The 6 of a wall clock hangs free below the frame, where it must be legible from 5 m and sway at a touch. It is fixed to the lower end of an upright steel stem of 3.5 mm wire; from that end there is 66.5 mm of height below. The wall is close behind, so the figure should be thin. Dusting may put 5 N on its foot while the stem is held, without a lasting bend. It is an indoor part with a gold look to match the clock's hands, made 4,000 times a year.

Cut from 2 mm mild steel sheet, the figure is about 46 mm wide and 66.5 mm high with its neck. A stroke of about 7 mm or more round a 26 mm eye keeps it bold at a distance.

The neck is the weak place. It is 3.5 mm wide at the top, like the stem, so that the weld can be dressed into one line. With 5 N at the foot, 66.5 mm below, the stress there is 5 × 66.5 / 2.33 mm³ = 143 MPa, against 235 for S235. Fillets of 2 mm lead the neck into the stroke. A harder knock with the stem held, from about 8 N, would start to bend it; I accept that for the slim joint.

Laser cutting follows the curves without a tool. Sharp corners are rounded 0.75 mm, which is kinder to fingers and to the plating. After tumbling and welding, the figure gets nickel, brass and lacquer.

The model, in CadQuery:

```python
"""Numeral 6.

The origin is the centre of its eye, on the back face, with Y up; the stem's lower end is at X 2, Y 46.
"""

import math

import cadquery as cq

WIRE = 3.5
SHEET = 2  # thickness of the steel
SHEET_CORNER = 0.75
EYE_D = 26
SIX_TOP = 46
SIX_FOOT = 20.5
STEM_X = 2
NECK_R = 2  # the dressed weld at the foot of the stem is cut as part of the 6
SIX_OUTER = [(22, 25.5), 95, (1.5, 44), (-20.5, 29), (-24, 11), (-19.5, -8.5), (0, -SIX_FOOT), (22, 1), (1.5, 21.5), (-15, 13)]
SIX_INNER = [(-15, 13), 87, (-11.5, 28), (1, 35.5), (12.5, 29), (14, 26)]
SIX_TIP = (18, 24)


def arcs(start, heading, *points):
    """A run of tangent arcs that leaves start at heading and passes through the points."""
    tangent = cq.Vector(math.cos(math.radians(heading)), math.sin(math.radians(heading)))
    edges = []
    for point in points:
        edge = cq.Edge.makeTangentArc(cq.Vector(*start), tangent, cq.Vector(*point))
        edges.append(edge)
        tangent = edge.tangentAt(1)
        start = point
    return edges


def is_sharp(edge):
    """Whether an upright edge stands at one of the three corners of the bare 6."""
    center = edge.Center()
    corners = (SIX_OUTER[0], SIX_INNER[0], SIX_INNER[-1])
    return any(math.hypot(center.x - x, center.y - y) < 1e-3 for x, y in corners)


def is_neck(edge):
    """Whether an upright edge stands where a side of the stem meets the 6."""
    center = edge.Center()
    on_side = abs(abs(center.x - STEM_X) - WIRE / 2) < 1e-3
    return on_side and SIX_TOP - 2 * NECK_R < center.y < SIX_TOP - NECK_R / 2


tip = cq.Edge.makeThreePointArc(
    cq.Vector(*SIX_INNER[-1]), cq.Vector(*SIX_TIP), cq.Vector(*SIX_OUTER[0])
)
outline = cq.Wire.assembleEdges(arcs(*SIX_OUTER) + arcs(*SIX_INNER) + [tip])

numeral = (
    cq.Workplane("XY")
    .newObject([outline])
    .toPending()
    .extrude(SHEET)
    .edges("|Z")
    .filter(is_sharp)
    .fillet(SHEET_CORNER)
)

stem = (
    cq.Workplane("XY")
    .center(STEM_X, SIX_TOP - NECK_R)
    .rect(WIRE, 2 * NECK_R)
    .extrude(SHEET)
)
numeral = numeral.union(stem).edges("|Z").filter(is_neck).fillet(NECK_R)

eye = cq.Workplane("XY").circle(EYE_D / 2).extrude(SHEET)
result = numeral.cut(eye)
```
